- Wheel body for a trolley that carries a pool robot over paving.
- Datum: the trolley's side wall at the axle; distances run outward.
- Axle: fixed, 10 mm zinc-plated rod, ends at 34.8. A push-on cap, 19.5 mm across, sits from 30.2 outward and keeps the wheel on.
- Soft tyre: 34 mm wide, from 2.8 to 36.8, bore 135 mm, stretched on. It must not creep off sideways.
- Cover cap: 38 mm flange that seats at 35.8, with a 34.3 mm bead behind it that must snap in.
- Load: 100 N per wheel with the robot full of water; walking pace, small kerbs.
- Outdoors, splashed with pool water, never greased.
- 80,000 a year.

PP slides on the axle without grease and does not mind pool water, so the wheel needs no bush. It is injection moulded in one piece.

The hub is 29 mm long, which keeps the wheel from wobbling. Its bore is 10.3 mm in the middle and opens slightly both ways for two core pins.

The rim is 138 mm across for a 135 mm tyre bore, so the tyre sits stretched. A ridge 1.2 mm high round the middle bites into it and stops it creeping off. Inside the rim, a ring 2.5 mm thick stiffens it between the spokes.

There are three spokes. Each is a flat web 22 mm wide with two ribs on its outer side and a third behind, so that a kerb meets a deep section while web and ribs stay below 3 mm.

Round the hub stands a collar with a small inner lip, behind which the cover cap's bead snaps. The lip must be stripped off its core, which stretches it by 0.6 mm in 16.6, or 3.6%; warm PP stands that, if the steel round the collar draws back first. The lip's underside slopes at 45 degrees, from 34.4 mm across at z = 31.5 to 33.2 mm at z = 32.1. With a rise of only 0.1 mm it would be almost square to the pull, and would be scraped or sheared; the bead still catches behind the slope.

The part in build123d (millimetres):

```python
"""Caddy wheel. z runs outward from the tyre's inner face, 2.8 mm outside the trolley's side wall; a ridge round the rim bites into the tyre."""

import math
from build123d import *

CUT = Mode.SUBTRACT
WALL = 2.5
CADDY_AXLE_D = 10
RIM_R = 69
CADDY_WHEEL_W = 34
CADDY_WEB = 15


def lean(draft, height):
    return abs(height) * math.tan(math.radians(draft))


def rect(x0, x1, y0, y1, r=0):
    return [(x0, y0, r), (x1, y0, r), (x1, y1, r), (x0, y1, r)]


def ring(points, inset=0, z=0):
    """The outline through corners (x, y, radius), drawn in by inset. z is a height, or a function of x and y."""
    p = [Vector(q[0], q[1]) for q in points]
    turn = math.copysign(1, sum(a.cross(b).Z for a, b in zip(p, p[1:] + p[:1])))
    ways = [(b - a).normalized() for a, b in zip(p, p[1:] + p[:1])]
    inward = [Vector(-w.Y, w.X) * turn for w in ways]
    p = [c + (inward[k - 1] + inward[k]) * (inset / (1 + inward[k - 1].dot(inward[k]))) for k, c in enumerate(p)]
    lift = lambda v: Vector(v.X, v.Y, z(v.X, v.Y) if callable(z) else z)
    bends = [math.atan2(ways[k - 1].cross(w).Z, ways[k - 1].dot(w)) for k, w in enumerate(ways)]
    legs = [max(q[2] - inset * math.copysign(1, b * turn), 0.3) * math.tan(abs(b) / 2) if len(q) > 2 and q[2] else 0 for q, b in zip(points, bends)]
    fits = [min(1, 0.96 * (p[k] - p[k - 1]).length / max(legs[k - 1] + legs[k], 1e-9)) for k in range(len(p))]
    legs = [leg * min(fits[k], fits[(k + 1) % len(p)]) for k, leg in enumerate(legs)]
    edges = []
    for k, c in enumerate(p):
        after = (k + 1) % len(p)
        a, b, end = c - ways[k - 1] * legs[k], c + ways[k] * legs[k], p[after] - ways[k] * legs[after]
        if legs[k]:
            middle = c + (ways[k] - ways[k - 1]).normalized() * (legs[k] * math.tan(abs(bends[k]) / 4))
            edges.append(Edge.make_three_point_arc(lift(a), lift(middle), lift(b)))
        edges.append(Edge.make_spline([lift(b), lift((b + end) / 2), lift(end)]) if callable(z) else Edge.make_line(lift(b), lift(end)))
    return Wire(edges)


def plan(points, inset=0, z=0):
    return Face(ring(points, inset, z))


def Prism(points, z0, z1, draft=1, inset=0, on=Plane.XY, mode=Mode.ADD):
    """An outline extruded from z0 to z1, where the draft has drawn it in."""
    foot, top = ring(points, inset, z0), ring(points, inset + lean(draft, z1 - z0), z1)
    add(on * (Solid.make_loft([foot, top], ruled=True) if draft else Solid.extrude(Face(foot), (0, 0, z1 - z0))), mode=mode)


def Spun(points, angle=360, on=Plane.XY, mode=Mode.ADD):
    """A section through corners (r, z, radius), revolved about z."""
    add(on * Solid.revolve(Plane.XZ * plan(points), angle, Axis.Z), mode=mode)


def Peg(d, z0, z1, draft=1, on=Plane.XY, mode=Mode.ADD):
    """A boss, pin or cored hole of diameter d at z0 that tapers toward z1."""
    Spun([(0, z0), (d / 2, z0), (d / 2 - lean(draft, z1 - z0), z1), (0, z1)], on=on, mode=mode)


CADDY_HUB = 27

mid, wide = CADDY_WEB, CADDY_WHEEL_W
with BuildPart() as wheel:
    Spun([(RIM_R - 2.7, 1), (RIM_R - 0.2, 1), (RIM_R, mid - 2), (RIM_R + 1.2, mid - 1.2), (RIM_R + 1.2, mid + 1.2), (RIM_R, mid + 2), (RIM_R - 0.2, wide - 1), (RIM_R - 2.7, wide - 1), (RIM_R - 3.1, mid + WALL), (RIM_R - 10, mid + WALL), (RIM_R - 10, mid), (RIM_R - 3.1, mid)])
    Spun([(0, -2.3), (8, -2.3), (8.3, mid), (24, mid), (24, mid + WALL), (19.5, mid + WALL), (19.2, wide - 1), (16, wide - 1), (16, mid + WALL), (8.3, mid + WALL), (8, CADDY_HUB), (0, CADDY_HUB)])
    with PolarLocations(0, 3):  # spokes, each a web between two ribs
        Prism(rect(15, RIM_R - 5, -11, 11), mid, mid + WALL)
        for y in (-8, 8):
            Prism(rect(16, RIM_R - 1.5, y - 1.4, y + 1.4), mid + 1, wide - 5)
        Prism(rect(7, RIM_R - 1.5, -1.3, 1.3), mid + 1, 4)
    Spun([(8.3, mid + WALL), (17, mid + WALL), (17.2, wide - 2.5), (16.6, wide - 1.9), (16.6, wide), (8.3, wide)], mode=CUT)  # with a lip for the hub cap's bead, sloped at 45 degrees so that it strips off its core
    for end in (-3, wide):
        Peg(CADDY_AXLE_D + 0.3, mid, end, -0.55, mode=CUT)

result = wheel.part
```
